A small servo sits in a bay in the drone's wing or tail. Its cover closes the bay and should also carry the servo, so that both come out together. Same cover for left- and right-handed bays, please.

Datum: centre of the bay, z inward from the face of the frame that the cover lies on. The frame is 50 x 63 mm with a 46 mm square window, in a skin opening of 51 x 64. Its screws, 2.2 mm tapping, stand 41 x 54 apart.

The servo case is 30 x 34 x 10, lying flat with its middle at z 5.2. Its lugs are 2 mm thick, with holes at x ±19, y 3.5 for the same screws. The arm swings lengthwise at y −17.5. It is 16 long, 3 thick and 5.6 wide, pivots at z 5.2 and x −8 or +8 by hand, moves 31° each way and sticks out through the cover. The rod pulls with up to 77 N. Outdoors; 600 a year.

Printed ASA lets the plate, bosses and ribs be one piece with no tool, and it stands sunlight. It prints on its outer face, with everything else rising from it.

The plate matches the frame, 50 x 63 mm, and is 1.6 mm thick. Four 2.5 mm holes pass the 2.2 mm screws.

The lugs' undersides lie at z 4.2, so two 6 mm bosses rise exactly that far, with 1.8 mm holes for the tapping screws. That leaves the case 0.2 mm clear of the plate. The rod's pull reaches the cover through these bosses, so each runs into a rib 2.4 mm wide, 4 mm high and 43 mm long. The ribs stiffen the plate and still fit inside the 46 mm window.

The arm passes through a slot 4.5 mm wide, with 0.75 mm on each side. At 38 mm long and centred, it holds the full swing about either pivot, which makes the cover fit both hands.

The model, in CadQuery:

```python
"""Servo cover. Carries the servo on two ribbed bosses, so that both come out together."""

import cadquery as cq

SIDES = (1, -1)
BAY, BAY_CENTRE, BAY_COVER, BAY_FLOOR = (50, 63), (8, 17.5), 1.6, -5.2
BAY_SCREWS = (41, 54)
SERVO_LUGS = 38
SERVO_Y = 21

SERVO_SCREWS = [(k * SERVO_LUGS / 2, SERVO_Y - BAY_CENTRE[1]) for k in SIDES]

cover = (
    cq.Workplane("XY")
    .rect(*BAY)
    .extrude(-BAY_COVER)
    .edges("|Z")
    .fillet(3)
    .pushPoints([(0, -BAY_CENTRE[1])])
    .slot2D(38, 4.5)
    .cutBlind(-BAY_COVER)
    .pushPoints(SERVO_SCREWS)
    .circle(3)
    .extrude(-BAY_FLOOR - 1)
    .pushPoints([(k * 21, 0) for k in SIDES])
    .rect(2.4, BAY[1] - 20)
    .extrude(4)
)

top = cq.Workplane("XY", origin=(0, 0, -BAY_FLOOR - 1))
cover = cover.copyWorkplane(top).rarray(*BAY_SCREWS, 2, 2).hole(2.5)
cover = cover.copyWorkplane(top).pushPoints(SERVO_SCREWS).hole(1.8)

result = cover
```
